- Needed: 900 tyres a year, plus spares, for a six-wheel crawler that drives in wet, greasy sewers of 200 to 600 mm bore.
- Dimensions run outward from the crawler's centre plane.
- The rim has a 44 mm seat from 50 to 69, between shoulders of 49 mm diameter. The outer shoulder unscrews.
- Eight round flutes in the seat, cut with 10 mm circles and 2.5 mm deep, run from 59 to its outer end.
- The axle stands 43 mm above the floor. The chassis' flank is at 45.
- Up to 115 N of pull at the tread, when one wheel gets all of its side's peak torque in the smallest pipe.
- In the smallest pipe the wall touches the tyre about 71 mm out; in the largest, nearer 60.
- Fats, oils and grit. A depot fitter changes it by hand, without adhesive.

Fats and oils rule out natural rubber, so the tyre is NBR, pressed in a mould that parts at the crown.

The outside is 86 mm across and 29 mm wide, from 46 to 75, which leaves 1 mm to the flank. The crown lies at 56, and from there the tread curves away outward. It therefore meets a small pipe on a rounded shoulder and a large one near the crown.

Twenty cross grooves, 2.8 mm deep at the crown, let slime escape. They run out on both shoulders, so the sidewalls stay whole. Their arc has a radius of 27 mm, which keeps them 1.6 mm deep at 71, where the tyre bears in the smallest pipe. At 35 mm radius they would be only 0.4 mm deep there, too little to clear slime. The arc sweeps 85 degrees, since at 75 the grooves would end bluntly before they run out on the outer shoulder.

The bore is moulded 1.2 mm under the rim's size, a stretch of 2.8 %, which holds the tyre without glue. Friction alone shouldn't have to carry the drive, so eight ribs inside stand 2.5 mm proud and fill the rim's flutes. They start at 59, so the tyre slides on from the open side.

The model, in build123d:

```python
"""Tyre."""

from math import cos, pi, radians, sin
from build123d import *

CUT = Mode.SUBTRACT
TYRE_STRETCH = 1.2
TYRE_R, TYRE_IN, CROWN, HUB_FACE = 43, 46, 56, 75
TREADS, TREAD_R, TREAD_ARC = 20, 3.3, 27  # the arc keeps the grooves 1.6 deep where the smallest pipe bears
HUB_D = 49
RIM_D = 44
WEB = (50, 69)
FLUTES, FLUTE_D, FLUTE_DEEP, FLUTE_START = 8, 10, 2.5, 59  # they key the tyre to the rim


def circle_of(r, count=4, start=45):
    return [(r * cos(radians(start + 360 * k / count)), r * sin(radians(start + 360 * k / count))) for k in range(count)]


def panel(x0, x1, y0, y1, r=0, grow=0):
    """A rectangle with corners of radius r, grown all round."""
    with BuildSketch(mode=Mode.PRIVATE) as s:
        with Locations(((x0 + x1) / 2, (y0 + y1) / 2)):
            w, h = x1 - x0 + 2 * grow, y1 - y0 + 2 * grow
            if not r:
                Rectangle(w, h)
            elif abs(2 * (r + grow) - min(w, h)) < 1e-6:
                Circle(w / 2) if abs(w - h) < 1e-6 else SlotOverall(max(w, h), min(w, h), rotation=90 * (h > w))
            else:
                RectangleRounded(w, h, r + grow)
    return s.sketch


def disc(d, grow=0):
    return panel(-d / 2, d / 2, -d / 2, d / 2, d / 2, grow)


def outline(*points):
    """A closed outline. (x, y, r) rounds that corner; ("via", x, y) bends the edge to the next point into an arc."""
    with BuildSketch(mode=Mode.PRIVATE) as s:
        with BuildLine():
            last, via = points[0][:2], None
            for p in (*points[1:], points[0]):
                if p[0] == "via":
                    via = p[1:]
                    continue
                ThreePointArc(last, via, p[:2]) if via else Line(last, p[:2])
                last, via = p[:2], None
        make_face()
        for x, y, r in (p for p in points if len(p) == 3 and p[0] != "via"):
            fillet(s.vertices().sort_by_distance((x, y, 0))[0], r)
    return s.sketch


def prism(sketch, start, end, place=Location(), mode=Mode.ADD):
    """Extrudes a sketch from start to end along the place's z."""
    extrude(place * Pos(0, 0, start) * sketch, end - start, dir=Plane(place).z_dir, mode=mode)


def flutes(rim_d):
    return [Pos(*at) * disc(FLUTE_D) for at in circle_of((rim_d + FLUTE_D) / 2 - FLUTE_DEEP, FLUTES, 180 / FLUTES)]


hub, rim = (HUB_D - TYRE_STRETCH) / 2, (RIM_D - TYRE_STRETCH) / 2
section = outline((rim, WEB[0] - 0.2), (hub, WEB[0] - 0.2), (hub, TYRE_IN), (TYRE_R - 10, TYRE_IN), ("via", TYRE_R - 10 + 10 * sin(pi / 4), CROWN - 10 * sin(pi / 4)), (TYRE_R, CROWN),
                  ("via", 40.4, 66.3), (33, 74, 6), (hub, HUB_FACE), (hub, WEB[1] + 0.2), (rim, WEB[1] + 0.2))
with BuildPart() as p:
    revolve(Plane.XZ * section, Axis.Z)
    for rib in flutes(2 * rim):
        prism(rib, FLUTE_START, WEB[1] + 0.2)
    tread = Plane.XZ * Pos(TYRE_R + 0.5 - TREAD_ARC, CROWN) * Rot(0, 0, -30) * Solid.make_torus(TREAD_ARC, TREAD_R, major_angle=85)
    with PolarLocations(0, TREADS, start_angle=4):
        add(tread, mode=CUT)

result = p.part
```
